Two M8 screws hold the top arm of a prosthetic foot's glass-fibre spring against a steel connector. This part sits under each screw head.

- The arm is 13 mm thick, with 8.4 mm holes 26 mm apart.
- The screw is a button head M8 x 25; its head is 14 mm wide and 4.4 mm high. At least 8 mm of thread must reach the connector beyond the arm.
- Each screw pulls with 10 kN. Pressure on the laminate: at most 50 MPa.
- The head must not stand out, so that trouser cloth does not catch on it.
- Outdoor, wet use; low mass.
- 800 a year.

The screw head alone would press on about 98 mm² of laminate, which is 102 MPa. A foot 21 mm across, less the 8.4 mm hole, gives 291 mm² and 34 MPa. Two of them at 26 mm spacing still leave 5 mm between them.

To hide the head I make the washer a cup 7 mm high, with a 14.5 mm counterbore. Its floor is 2.4 mm thick, so the head's top lies 0.2 mm below the rim. The screw then reaches 25 - 13 - 2.4 = 9.6 mm into the connector.

The outside tapers to 18 mm and ends in a 0.8 mm radius, so that cloth slides off it. Everything is round and can be turned and counterbored on the bar. Aluminium 6061-T6 keeps it light, and anodising protects it from the wet.

The model, in build123d:

```python
"""Cup washer."""

from math import radians, tan
from build123d import *

BASE_BOLT_HOLE = 8.4
CUP_D, CUP_SMALL_D, CUP_BORE, CUP_H, CUP_FLOOR = 21, 18, 14.5, 7, 2.4
Z = Vector(0, 0, 1)


def outline(plane, corners, radii=0):
    """A closed polygon on a plane, with a radius (or 0) at each corner."""
    with BuildSketch() as sketch:
        Polygon(*corners, align=None)
        for corner, radius in zip(corners, radii if isinstance(radii, list) else [radii] * len(corners)):
            if radius:
                fillet(sketch.vertices().sort_by_distance((*corner, 0))[0], radius)
    return plane * sketch.sketch


def half_section(*corners, radii=0):
    """The half section (radius, z) of a turned piece."""
    return outline(Plane.XZ, corners, radii)


def hole(at, along, *steps, point=True, sink=0, mode=Mode.SUBTRACT):
    """Cuts a stepped hole from a point; steps are (diameter, depth). Each step ends in a 118 degree drill point, or flat.
    sink: the diameter of a 90 degree countersink."""
    corners = [(0, 0)]
    for (d, depth), (following, _) in zip(steps, [*steps[1:], (0, 0)]):
        corners += [(d / 2, corners[-1][1]), (d / 2, depth)]
        drop = (d - following) / 2 / tan(radians(59)) if point else 0
        corners.append((following / 2, depth + drop))
    if sink:
        corners[1:2] = [(sink / 2, 0), (steps[0][0] / 2, (sink - steps[0][0]) / 2)]
    place = Plane(at, z_dir=along).location
    revolve(place * half_section(*dict.fromkeys(corners)), Axis(at, along), mode=mode)


with BuildPart() as cup:
    revolve(half_section((0, 0), (CUP_D / 2, 0), (CUP_D / 2, 1.5), (CUP_SMALL_D / 2, CUP_H), (0, CUP_H), radii=[0, 0, 0, 0.8, 0]))
    hole((0, 0, CUP_H), -Z, (CUP_BORE, CUP_H - CUP_FLOOR), (BASE_BOLT_HOLE, CUP_H), point=False)

result = cup.part
```
